When a wafer table docks, the loader lowers a feeler onto it. The table's top plate ends too early, so a landing flat has to be added in front. Origin: the plate's centre; the loader is toward −x.

- Feeler: 10 mm pad, landing at (−225, −175) with up to 20 N from above.
- The plate's front edge is at x = −175.
- A holder under the plate sticks out to x = −202. Its top is level with the plate's underside, and it has M4 threads at (−195, −168) and (−183, −168).
- Nothing may stand proud of the landing face.
- It should be replaceable without removing the holder, since a badly set loader will hit it first.
- 20 a year, in clean room air.

A flat strip screwed on from above does the job and comes off with two screws. It is laser cut from 5 mm 6061-T6, then drilled, countersunk and anodised.

It runs from x = −232 to −175.5 and from y = −190 to −160. The pad's edge is then 2 mm inside the front end and 10 mm inside each side. The rear end stops 0.5 mm short of the plate.

The feeler presses 23 mm beyond the holder: 20 × 23 = 460 N mm, over a section of 30 × 5² / 6 = 125 mm³, is under 4 MPa. Stiffness is no issue. The thickness lets an M4 countersunk head sit flush with 2.8 mm of straight hole left under it.

Both screws lie on the holder's threads, 12 mm apart, and stop the tab from turning. The corners have a 1 mm radius.

CAD program (build123d, mm):

```python
"""Dock tab. Reaches toward the host's frame loader."""

from typing import NamedTuple
from build123d import *

lead_in = 0.4
slot_slack = 2
tab_x, tab_y, tab_t = (-232, -175.5), (-190, -160), 5
PITCH = {3: 0.5, 4: 0.7, 5: 0.8, 6: 1, 8: 1.25}
CLEAR = {3: 3.4, 4: 4.5, 5: 5.5, 8: 9}
COUNTERBORE = {3: 6, 4: 7.5, 8: 18}
SUNK_HEAD = {3: 6.72, 4: 8.96, 5: 11.2}
UP = (0, 0, 1)
RIGHT = (1, 0, 0)
UNDER = (Align.CENTER, Align.CENTER, Align.MAX)


class Holes(NamedTuple):
    """Like holes that open toward `out`: plain, tapped, reamed, slotted, counterbored or countersunk."""
    kind: str
    d: float
    at: list
    out: tuple
    depth: float
    blind: bool = False
    sink: float = 0

    def seats(self, lift=0):
        """Where the screws bear, or the pins start."""
        return [Plane(p, z_dir=self.out).offset(lift - self.sink).location for p in self.at]


def grid(xs, ys, z):
    return [(x, y, z) for x in xs for y in ys]


def drill(*groups):
    """Cuts the holes into the part that is being built."""
    for h in groups:
        if h.kind == "slotted":
            with BuildSketch(*[Plane(p, RIGHT, h.out) for p in h.at]) as slots:
                SlotCenterToCenter(slot_slack, h.d)
            extrude(slots.sketch, -h.depth, mode=Mode.SUBTRACT)
            with BuildSketch(*[Plane(p, RIGHT, h.out) for p in h.at]) as mouths:
                SlotCenterToCenter(slot_slack, h.d + 2 * lead_in)
            extrude(mouths.sketch, -lead_in, taper=45, mode=Mode.SUBTRACT)
            continue
        with Locations(*[Plane(p, z_dir=h.out).location for p in h.at]):
            if h.kind == "counterbored":
                Cylinder(CLEAR[h.d] / 2, h.depth, align=UNDER, mode=Mode.SUBTRACT)
                Cylinder(COUNTERBORE[h.d] / 2, h.sink, align=UNDER, mode=Mode.SUBTRACT)
            elif h.kind == "countersunk":
                Cylinder(CLEAR[h.d] / 2, h.depth, align=UNDER, mode=Mode.SUBTRACT)
                Cone(1, SUNK_HEAD[h.d] / 2, SUNK_HEAD[h.d] / 2 - 1, align=UNDER, mode=Mode.SUBTRACT)
            else:
                Cylinder(h.d / 2, h.depth, align=UNDER, mode=Mode.SUBTRACT)
            if h.kind == "reamed":
                Cone(h.d / 2 - lead_in, h.d / 2 + lead_in, 2 * lead_in, align=UNDER, mode=Mode.SUBTRACT)
            if h.kind == "reamed" and h.blind:
                Cylinder(round(h.d) / 2 - 0.1, h.depth + 0.6, align=UNDER, mode=Mode.SUBTRACT)
            if h.kind == "tapped" and h.blind:
                Cylinder((h.d - PITCH[h.d]) / 2, h.depth + 2 * PITCH[h.d], align=UNDER, mode=Mode.SUBTRACT)


def window(xs, ys, r, z=0):
    with BuildSketch(Plane.XY.offset(z)) as sketch:
        with Locations((sum(xs) / 2, sum(ys) / 2)):
            RectangleRounded(xs[1] - xs[0], ys[1] - ys[0], r)
    return sketch.sketch


tab_screws = Holes("countersunk", 4, grid((-195, -183), [-168], tab_t), UP, tab_t)

with BuildPart() as tab:
    extrude(window(tab_x, tab_y, 1), tab_t)
    drill(tab_screws)

result = tab.part
```
